Eleven of these five-cornered pieces make up most of the cage of a 270 g flying ball, so 220 are needed a year. Each is joined to its neighbours by five soft tubes of 4 mm bore and 6 mm outside; their axes start from five points on a 34 mm radius, 72 degrees apart, and run outward while dipping 31.7 degrees into the ball, and each tube begins 5.5 mm from its point and offers 15 mm of its length. The joints must hold in play yet pull apart by hand, one side of some pieces carries a ring whose seat takes a bar 4.5 mm thick, and a flat fall puts about 135 N on a single piece.

The piece will be hit until it breaks, so it must be tough and quick to replace. It is printed in PCTG, the tough kind of PETG, outer face down with the prongs up.

Five bars of 4.2 x 3.8 mm join the corner points, which lie 40 mm apart. Their edges are rounded by 1.4 mm; tilted as they lie under the ring, they measure 4.5 mm and fit its seat. At 135 N they may take a set, which is accepted in a wear part.

Each corner grows into a knuckle that narrows to 6 mm across, the tube's own diameter, and so stops the tube's end. From it a 4.25 mm prong enters the tube by 13.5 mm. It is 0.25 mm tight, for a pull-out force of about 40 N, still to be tried. The prong thickens to 5 mm at its root, where it bends most, and its round tip finds a tube that is held aslant.

The part in build123d (millimetres):

```python
"""Pentagon. The corner centres lie on z = 0; the outer face is +z."""

import math
from build123d import *

SIDE = 40  # a pentagon's side, between corner centres
BAR_W, BAR_T, BAR_ROUND = 4.2, 3.8, 1.4
CORNER_INSIDE, CORNER_OUTSIDE = 4, 4
SHOULDER = 5.5  # from the corner centre to the sleeve's end
PRONG_L, PRONG_TIP = 19, 1.6  # the round tip finds the mouth of a sleeve that is held aslant
PRONG_D = 4.25  # 0.25 tight in the sleeve: it pulls out at about 40 N
ROOT_D, ROOT_L = 5, 1.5  # the prong's root thickens toward the knuckle
KNUCKLE = [(SHOULDER, 1, 3, 3), (3.9, 1, 3.15, 2.95), (2.2, 0.7, 3.6, 2.6), (0.4, 0.3, 4.25, 2.05), (-1.6, 0, 5.1, 1.7)]
ROW_TILT = math.degrees(math.atan(2))
DIP = ROW_TILT / 2  # of a prong, from its pentagon's plane
APOTHEM = SIDE / 2 / math.tan(math.radians(36))
CORNER_R = SIDE / 2 / math.sin(math.radians(36))
ON_BASE = (Align.CENTER, Align.CENTER, Align.MIN)


def polar(r, angle):
    return r * math.cos(math.radians(angle)), r * math.sin(math.radians(angle))


def make_prong():
    """A knuckle and its prong, from the corner centre along +x and dipping into the ball."""
    with BuildPart() as prong:
        for along, lean, half_w, half_h in KNUCKLE:
            x, z = polar(along, -DIP * (along > 0))
            with BuildSketch(Plane((x, 0, z), x_dir=(0, 1, 0), z_dir=Vector(1, 0, 0).rotate(Axis.Y, lean * DIP))):
                Ellipse(half_w, half_h)
        loft()
        with Locations(Rot(0, 90 + DIP, 0) * Pos(0, 0, SHOULDER - 1)):
            Cylinder(PRONG_D / 2, PRONG_L - SHOULDER + 1, align=ON_BASE)
        with Locations(Rot(0, 90 + DIP, 0) * Pos(0, 0, SHOULDER)):
            Cone(ROOT_D / 2, PRONG_D / 2, ROOT_L, align=ON_BASE)
        fillet(prong.faces().filter_by(GeomType.PLANE).sort_by(Axis.X)[-1].edges(), PRONG_TIP)
    return prong.part


def pentagon_outline(apothem, corner):
    with BuildSketch() as outline:
        RegularPolygon(apothem, 5, major_radius=False)
        fillet(outline.vertices(), corner)
    return outline.sketch


prong, outside, inside = make_prong(), pentagon_outline(APOTHEM + BAR_W / 2, CORNER_OUTSIDE), pentagon_outline(APOTHEM - BAR_W / 2, CORNER_INSIDE)
with BuildPart() as pentagon:
    extrude(outside - inside, amount=BAR_T / 2, both=True)
    fillet(pentagon.edges().filter_by(Plane.XY), BAR_ROUND)
    with PolarLocations(CORNER_R, 5):
        add(prong)

result = pentagon.part
```
